Mounted on a hobby servo, this crank drives one joint of a robot arm through a link. Heights count from the face of the servo's horn.

- Horn: disc of 20 mm, four M3 threads on a 14 mm circle at 45° to the crank's line; the head of its centre screw is 5.6 mm across and 2.4 mm high.
- Link pivot: 25 mm from the servo's axis, in a 6800 bearing, 19 × 5 mm, at height 1.8–6.8 mm. It is pressed in from the horn's side, where a 24 mm trim cap covers it.
- Link: on the far side. Its 14 mm boss ends at 8.2 mm and its body, 5.5 mm thick, starts at 9.5 mm. Its other end pivots in a wall beyond it.
- Servo torque up to 2.4 N m. With a joint blocked near the end of its travel, the link can load the pivot with 800 N, nearly along the crank.
- 400 a year.

The bearing sets the thickness. Above its 6.8 mm seat I leave a 1.2 mm lip with a 17 mm bore, which makes 8 mm and keeps 1.5 mm to the link's body. The lip stops the bearing as it is pressed in.

The eye is 25.5 mm across, so 3.3 mm of wall stands round the bearing. Under 800 N the two walls, without the lip, offer about 2 × 3.3 × 6.8 = 45 mm²: 18 MPa. The link also bends the eye, for it pulls at the middle of its thickness, 8 mm above the middle of the bearing: 800 N × 8 mm = 6.4 N m, on 2 × 3.3 × 6.8² / 6 = 51 mm³, adds about 125 MPa. PETG breaks at about 50 MPa even if the layers lie along the pull, as they do when a crank is printed flat, with the seat up: it would be nearly three times too weak. So the crank is milled from aluminium 6061-T6, which yields at about 275 MPa, nearly twice the 143 MPa of the two together. The seat is bored to 18.98 mm, for a light press; the 18.92 mm that suits a print would pinch the bearing in metal.

An 18 mm wide arm joins the eye to a round end that matches the horn. The inner corners where it meets them have a 3 mm radius, which a 6 mm cutter can mill. Four countersunk screws enter from the link's side and lie flush, because the link passes over them. A 6 mm hole clears the horn's centre screw and lets a driver reach it.

The model, in build123d:

```python
"""Crank, milled from aluminium 6061-T6."""

from build123d import *

M3, M3_CLEAR, M3_HEAD, M3_HEAD_HEIGHT = 3, 3.4, 5.5, 1.65  # ISO 7046
SMALL_D = 19
SMALL_WIDTH = 5
SEAT_GRIP = 0.02  # the milled seat is this much under the bearing that is pressed into it
LEAD_IN = 0.4
HORN_D = 20
HORN_PCD = 14
SINK, LIP, LIP_BORE = 1.8, 1.2, 17  # a seat, from the cap's side: sink, bearing, lip
SEAT_BOTTOM = SINK + SMALL_WIDTH
WALL = SEAT_BOTTOM + LIP  # cranks, cheeks and plates that hold a 6800
EYE_D, CRANK_WIDTH = 25.5, 18
CRANK = 25


def at(origin, z_dir, x_dir=None):
    return Location(Plane(origin=origin, x_dir=x_dir, z_dir=z_dir))


def outline(*corners):
    """A face through corners (u, v) or (u, v, radius)."""
    with BuildSketch(mode=Mode.PRIVATE) as sketch:
        with BuildLine():
            Polyline(*[c[:2] for c in corners], close=True)
        make_face()
        for corner in corners:
            if len(corner) > 2:
                fillet(sketch.vertices().sort_by_distance((*corner[:2], 0))[0], corner[2])
    return sketch.sketch


def turned(*points):
    """The solid of the profile (radius, z) about z."""
    with BuildPart(mode=Mode.PRIVATE) as part:
        with BuildSketch(Plane.XZ):
            add(outline(*points))
        revolve(axis=Axis.Z)
    return part.part


def rod(d, z0, z1):
    return turned((0, z0), (d / 2, z0), (d / 2, z1), (0, z1))


def cut(tool, *places):
    add([place * tool for place in places or [Pos()]], mode=Mode.SUBTRACT)


def countersink(depth, above=0.5):
    """For an M3 countersunk head whose top lies at z = 0."""
    rim = M3_HEAD / 2 + 0.25
    cone = M3_HEAD_HEIGHT + M3 / 2
    return turned((0, above), (rim, above), (rim, rim - cone), (M3_CLEAR / 2, M3_CLEAR / 2 - cone), (M3_CLEAR / 2, -depth), (0, -depth))


def small_seat():
    """For a 6800 that goes in from +z, down to the lip."""
    r, lip = (SMALL_D - SEAT_GRIP) / 2, LIP_BORE / 2
    return turned((0, 0), (r + LEAD_IN, 0), (r, -LEAD_IN), (r, -SEAT_BOTTOM), (lip, -SEAT_BOTTOM), (lip, -WALL), (0, -WALL))


def crank_eye(length):
    return at((length, 0, 0), (0, 0, -1))


length = CRANK

with BuildPart(mode=Mode.PRIVATE) as part:
    with BuildSketch():
        Circle(HORN_D / 2)
        with Locations((length, 0)):
            Circle(EYE_D / 2)
        Rectangle(length, CRANK_WIDTH, align=(Align.MIN, Align.CENTER))
    extrude(amount=WALL)
    fillet([e for e in part.edges().filter_by(Axis.Z) if e.center().X < length], 3)  # inner corners beside the arm, for a 6 mm cutter
    fillet(part.edges().filter_by(Plane.XY), 1)
    cut(small_seat(), crank_eye(length))
    cut(countersink(WALL), *[Pos(0, 0, WALL) * p for p in PolarLocations(HORN_PCD / 2, 4, 45).locations])
    cut(rod(6, 0, WALL))

result = part.part
```
